Design the floor of a washing drone's electronics bay; datum its centre, x aft, y right, mm. M3 screws hold six arm hinges (arms at 30° and every 60°; radii 170 and 193, ±19.5 aside; each pulls 1.2 kN outward, and its arm folds down close past the plate's edge), a gasketed wall (face 199.5 out, but 178 within 58 aside of each arm; its gasket runs in to 158.5 behind the hinges; posts at radius 193.5, ±64.5 aside, and radius 223 at the corners), four legs at (±97,±148.5) (along 45° diagonals 15 out, 11 in, ±14.5 aside; a doubler bonded inside backs each, with a 28 mm window centred 2 out), a board (38/152,±45), an autopilot (-35/19,±26) and three modules at (-90,0) and (-15,±88) (±22,±14); 2.9 mm tapping screws from above hold an antenna housing at (30,-150), (52,-184), (80,-186); M4 screws hold payload posts at (-189,±57), (-73,±103), (51,±103) and cable clips at (191,±25). Add 8 mm ports at (-160,±15), (-150,±45), (-122,±112), 6.35 mm aerials at (-62,±167), (-118,60), a 6.5 mm cable hole at (-2,-148), an M32 vent at (8,0) and 6.5 mm drains at (-190,0), (176,0); 300 yearly, in bleach spray, weight critical.

Nearly every position is given, so the work is in weight. The plate is a hexagon of 6061-T6, 402 mm across flats, which reaches 1.5 mm past the wall toward the corners. At 2.5 mm thick, a hinge's pull shared by four screws bears with 300 / (3 x 2.5) = 40 MPa.

Solid, it would weigh about 940 g. I therefore mill pockets 1.7 mm deep from above, down to a 0.8 mm skin, with ribs 1 mm wide between them. The plate stays full under the gasket and the hinges and round the legs' screws, and a 2.5 mm land surrounds the screw holes inside the pockets.

Ribs would trap water, so a gutter 5 mm wide runs through them along the middle, from drain to drain and round the vent. The drains sit in the thin floor, at the lowest level. The sheet is held by vacuum, which backs the skin while it is cut. Each arm has a shallow notch in the edge, 30 mm wide. Anodising only slows the bleach, which is alkaline, eats the film and then pits the metal. The plate must therefore be rinsed with fresh water after every job, and its 0.8 mm skin looked over for pits.

The model, in build123d:

```python
"""Lower plate."""

from math import atan2, cos, degrees, radians, sin
from build123d import *

APOTHEM = 201
PLATE = 2.5
PLATE_CORNER = 8
NOTCH_WIDTH, NOTCH_DEPTH = 30, 3.5  # in the lower plate, under each arm
SKIN, LAND, POCKET_R = 0.8, 2.5, 2.5
RIB, GUTTER = 1, 5
BELLY_RIBS = (-176, -134, -102, -78, -47, -12, 28.5, 62, 96, 130, 164)
BELLY_POCKET = [(182, 18), (160, 57), (149, 57), (122, 102), (84, 112), (44, 92), (42, 141), (-12, 141), (-12, 156), (-44, 156), (-60, 130), (-66, 94), (-122, 101),
                (-149, 57), (-160, 57), (-176, 29), (-204, 29), (-216, 10)]  # it leaves the belly full round each leg, from hinge to hinge
Z_BELLY = 476
Z_FLOOR = Z_BELLY + PLATE
WALL = 3
WALL_FACE = 199.5
WALL_POST = (193.5, 64.5)
NOSE_POST = 223
LEAD_SIDE = 88
GRIP_INSET = 20
GRIP_SCREW = 14.5
R_PIVOT = 210
Z_PIVOT = 491.5
BASE_HALF = 23
FORK_HALF = 16
CHEEK_MID = (BASE_HALF + FORK_HALF) / 2
BASE_SCREWS = [(x, s * CHEEK_MID) for x in (-40, -17) for s in (1, -1)]
LEG_ROOT = (97, 148.5)
LEG_SCREWS = [(a, s * 14.5) for a in (15, -11) for s in (1, -1)]
DOUBLER_MIDDLE = (2, 0)
DOUBLER_WINDOW = 28
WHIP_AT, HOUSING_SCREWS = (-2, -158), [(30, -150), (52, -184), (80, -186)]
WHIP_CABLE = (WHIP_AT[0], WHIP_AT[1] + 10)
SMALL_HOLE = 6.5
BOARD_X = 95
BOARD_LIFT = 8
BOARD_SCREWS = [(x, y) for x in (-57, 57) for y in (45, -45)]
AUTOPILOT_X, AUTOPILOT_SCREWS = -8, [(x, y) for x in (-27, 27) for y in (26, -26)]
DAMPER = 14
MODULES = {"Satellite receiver": (-90, 0), "Radio": (-15, -88), "Modem": (-15, 88)}
MODULE_SCREWS = [(x, y) for x in (-22, 22) for y in (14, -14)]
PORTS = [(-150, -45), (-150, 45), (-122, -112), (-122, 112), (-160, -15), (-160, 15)]
SMA_AT = [(-62, -167), (-62, 167), (-118, 60)]  # two satellite antennas and the modem
BAY_DRAINS = [(-190, 0), (176, 0)]
VENT_AT = (8, 0)
VENT_THREAD = (32, 1.5)
HANGER_Y = 103
STANDOFFS = [(x, s * y) for x, y in ((-189, 57), (51, HANGER_Y), (-73, HANGER_Y)) for s in (-1, 1)]
CLEAR = {3: 3.4, 4: 4.5, 5: 5.5, 6: 6.6}
CUT = Mode.SUBTRACT


def turn(x, y, angle):
    a = radians(angle)
    return x * cos(a) - y * sin(a), x * sin(a) + y * cos(a)


def mirrored(points):
    """An outline that is symmetric about its first axis, from one half."""
    return [*points, *((p[0], -p[1], *p[2:]) for p in reversed(points) if abs(p[1]) > 1e-6)]


def outline(points):
    """A sketch through corners (u, v) or (u, v, radius)."""
    with BuildSketch(mode=Mode.PRIVATE) as sketch:
        corners = [p[:2] for p in points]
        area = sum(a[0] * b[1] - a[1] * b[0] for a, b in zip(corners, corners[1:] + corners[:1]))
        Polygon(*(corners if area > 0 else corners[::-1]), align=None)
        for u, v, radius in (p for p in points if len(p) > 2):
            fillet(sketch.vertices().sort_by_distance((u, v, 0))[0], radius)
    return sketch.sketch


def prism(shape, low, high, plane=Plane.XY, mode=Mode.ADD):
    """Extrudes a sketch, or an outline's corners, between two levels of a plane."""
    sketch = outline(shape) if isinstance(shape, list) else shape
    extrude(plane.offset(low) * sketch, amount=high - low, dir=plane.z_dir, mode=mode)


def pad(u0, u1, v0, v1, radius=0):
    with BuildSketch(mode=Mode.PRIVATE) as sketch:
        with Locations(((u0 + u1) / 2, (v0 + v1) / 2)):
            RectangleRounded(abs(u1 - u0), abs(v1 - v0), radius) if radius else Rectangle(abs(u1 - u0), abs(v1 - v0))
    return sketch.sketch


def discs(d, centres=((0, 0),)):
    with BuildSketch(mode=Mode.PRIVATE) as sketch:
        with Locations(*centres):
            Circle(d / 2)
    return sketch.sketch


def pockets(fields, ribs, drilled, beams=()):
    """Outlines less their ribs and beams, with every corner rounded and a land left round each hole."""
    with BuildSketch(mode=Mode.PRIVATE) as sketch:
        for corners in fields:
            add(outline(corners))
        for corners in beams:
            add(outline(corners), mode=CUT)
        with Locations(*((x, 0) for x in ribs)):
            Rectangle(RIB, 2 * APOTHEM, mode=CUT)
        fillet(sketch.vertices(), POCKET_R)
        for d, centres in drilled.items():
            add(discs(d + 2 * LAND, centres), mode=CUT)
    return sketch.sketch


def holes(d, low, high, centres=((0, 0),), plane=Plane.XY):
    prism(discs(d, centres), low, high, plane, CUT)


def spot(frame, point):
    return tuple((frame * Pos(*point)).position)


def plan(frames, points):
    """Points of several frames, seen from above."""
    return [spot(f, (*p, 0))[:2] for f in frames for p in points]


def flank(radial, lateral):
    """A point of a corner wall: radial along the next arm, lateral from that arm toward the corner."""
    return turn(radial, -lateral, 30)


HINGES = [Rot(0, 0, 30 + 60 * k) * Pos(R_PIVOT, 0, Z_PIVOT) for k in range(6)]
CORNERS = [Rot(0, 0, 60 * k) * Pos(0, 0, Z_FLOOR) for k in range(6)]
POSTS = [(NOSE_POST, 0), *mirrored([flank(*WALL_POST)])]
LEG_PADS = [Pos(sx * LEG_ROOT[0], sy * LEG_ROOT[1], Z_BELLY) * Rot(0, 0, degrees(atan2(sy, sx))) for sx in (-1, 1) for sy in (-1, 1)]
BOARD = Pos(BOARD_X, 0, Z_FLOOR + BOARD_LIFT)
AUTOPILOT = Pos(AUTOPILOT_X, 0, Z_FLOOR + DAMPER)
MODULE_PLACES = [Pos(*p, Z_FLOOR) for p in MODULES.values()]
GRIPS = [Pos(x, s * y, Z_FLOOR) * Rot(0, 0, 90 - 60 * s) for x, y in [flank(WALL_FACE - WALL / 2 - GRIP_INSET, LEAD_SIDE)] for s in (-1, 1)]
FRAME_HOLES = plan(HINGES, BASE_SCREWS) + plan(CORNERS, POSTS)
BELLY_SCREWS = plan([BOARD], BOARD_SCREWS) + plan([AUTOPILOT], AUTOPILOT_SCREWS)
VENT_HOLE = VENT_THREAD[0] + 0.3
LOWER_HOLES = {CLEAR[3]: FRAME_HOLES + plan(LEG_PADS, LEG_SCREWS) + BELLY_SCREWS + plan(MODULE_PLACES, MODULE_SCREWS) + HOUSING_SCREWS,
               CLEAR[4]: STANDOFFS + plan(GRIPS, [(0, GRIP_SCREW)]), SMALL_HOLE: [*SMA_AT, *BAY_DRAINS, WHIP_CABLE], 8.2: PORTS,
               VENT_HOLE: [VENT_AT]}


def body_plate(drilled, notched=False):
    with BuildPart() as part:
        with BuildSketch() as sketch:
            RegularPolygon(APOTHEM, 6, major_radius=False)
            fillet(sketch.vertices(), PLATE_CORNER)
            if notched:
                with PolarLocations(APOTHEM, 6, 30):
                    SlotOverall(NOTCH_WIDTH, 2 * NOTCH_DEPTH, rotation=90, mode=CUT)
            for d, centres in drilled.items():
                with Locations(*centres):
                    Circle(d / 2, mode=CUT)
        extrude(amount=PLATE)
    return part.part


# The drains sit in the floor of the pocket
seats = {d: [p for p in centres if p not in BAY_DRAINS] for d, centres in LOWER_HOLES.items()}
vent_land = VENT_HOLE + 2 * LAND
with BuildPart() as part:
    add(body_plate(LOWER_HOLES, notched=True))
    with BuildSketch(Plane.XY.offset(SKIN)):
        add(pad(*(x for x, _ in BAY_DRAINS), -GUTTER / 2, GUTTER / 2))
        add(discs(vent_land + 2 * GUTTER, [VENT_AT]))
        add(discs(vent_land, [VENT_AT]), mode=CUT)
        add(pockets([mirrored(BELLY_POCKET)], BELLY_RIBS, seats))
    extrude(amount=PLATE - SKIN, mode=CUT)
    holes(DOUBLER_WINDOW, SKIN, PLATE, plan(LEG_PADS, [DOUBLER_MIDDLE]))

result = part.part
```
